On a servo motor's rotor, eight magnets are glued to a round steel core in two rows of four. Something has to put them at the right angle, with no fixture.
- Core: 13 mm diameter. The rows and whatever lies between them share 51 mm of length.
- Magnets: 25 long, 10.2 wide, with crowned outer faces that reach a 19 mm circle only in the middle. Their flat sides are 1 mm high and end 6.3 mm out from the axis, measured along the magnet's middle line.
- Within a row they stand 90 degrees apart. One row is turned 15 degrees against the other. Each magnet must be within half a degree of its place.
- A thin glass-fibre sleeve is wound over the 19 mm diameter afterwards; nothing may stand up under it.
- It must not carry magnetic flux from row to row, and turns at up to 10,000 rpm.
- 20,000 a year.

The two rows leave 1 mm between them, so the piece is a 1 mm ring with a 13.1 mm bore that is pushed onto the core. Each face carries four fingers, 2.8 mm long, which stand between the magnets. The fingers on one face are turned 7.5 degrees one way and those on the other face 7.5 degrees back, which gives the 15 degrees.

The channels between fingers are 10.25 mm wide. In a centred ring a magnet can shift 0.025 mm either way, or 0.23 degrees, as its flat side meets the finger 6.3 mm out. That leaves 0.03 mm a side for the tolerances of mould and magnets; a magnet jams only if they close its channel by more than 0.05 mm.

Four small ribs in the bore, 0.08 mm high, crush by 0.03 mm on the core and centre the ring. A plain bore would let the ring itself shift 0.05 mm. With channels of 10.3 mm, which give a magnet 0.05 mm either way, that would make 0.1 mm, or 0.9 degrees, and miss the half degree by 0.4. A 19 mm rim could then stand up 0.05 mm under the sleeve too. The rim is 18.9 mm across, which leaves it 0.05 mm under the sleeve for the mould's tolerance.

I mould it in PBT-GF30, which is non-magnetic and stiff enough for such short fingers. It parts at one face of the ring, and both sets of fingers draw straight out. The gate sits on a flat 0.5 mm deep in the rim, so that its stub stays below the sleeve. The fingers end at 18.9 mm for the same reason.

The part in CadQuery (millimetres):

```python
"""Magnet spacer. A ring between the two rows. Four fingers on each face set the magnets' pitch and the rows' skew, within half a degree."""

import cadquery as cq

LEAD_IN = 0.3
GATE_FLAT = 0.5  # a flat on a moulded rim, which keeps the gate's stub inside the diameter
CORE_D = 13
MAGNET_D = 19
MAGNET_W = 10.2
MAGNET_SKEW = 15
SPACER_T, SPACER_FINGER_L, SPACER_PLAY = 1, 2.8, 0.1
CHANNEL_PLAY = 0.05  # of a magnet between two fingers
RIB_H, RIB_R = 0.08, 0.2  # four round ribs in the bore crush on the core, and centre the ring

outside = (MAGNET_D - SPACER_PLAY) / 2
fingers = (
    cq.Sketch()
    .circle(outside)
    .rect(MAGNET_D, MAGNET_W + CHANNEL_PLAY, mode="s")
    .rect(MAGNET_W + CHANNEL_PLAY, MAGNET_D, mode="s")
    .vertices()
    .fillet(LEAD_IN)
    .reset()
)
ribs = (
    cq.Workplane("XY")
    .polarArray((CORE_D + SPACER_PLAY) / 2 - RIB_H + RIB_R, 45, 360, 4)
    .circle(RIB_R)
    .extrude(SPACER_T / 2, both=True)
)
spacer = (
    cq.Workplane("XY")
    .circle(outside)
    .circle((CORE_D + SPACER_PLAY) / 2)
    .extrude(SPACER_T / 2, both=True)
    .union(ribs)
    .cut(cq.Workplane("XY").box(MAGNET_D, 2 * GATE_FLAT, SPACER_T).translate((0, outside, 0)))
)
for row in (1, -1):
    spacer = spacer.union(
        cq.Workplane("XY", origin=(0, 0, row * SPACER_T / 2))
        .transformed(rotate=(0, 0, row * MAGNET_SKEW / 2))
        .placeSketch(fingers)
        .extrude(row * SPACER_FINGER_L)
    )

result = spacer
```
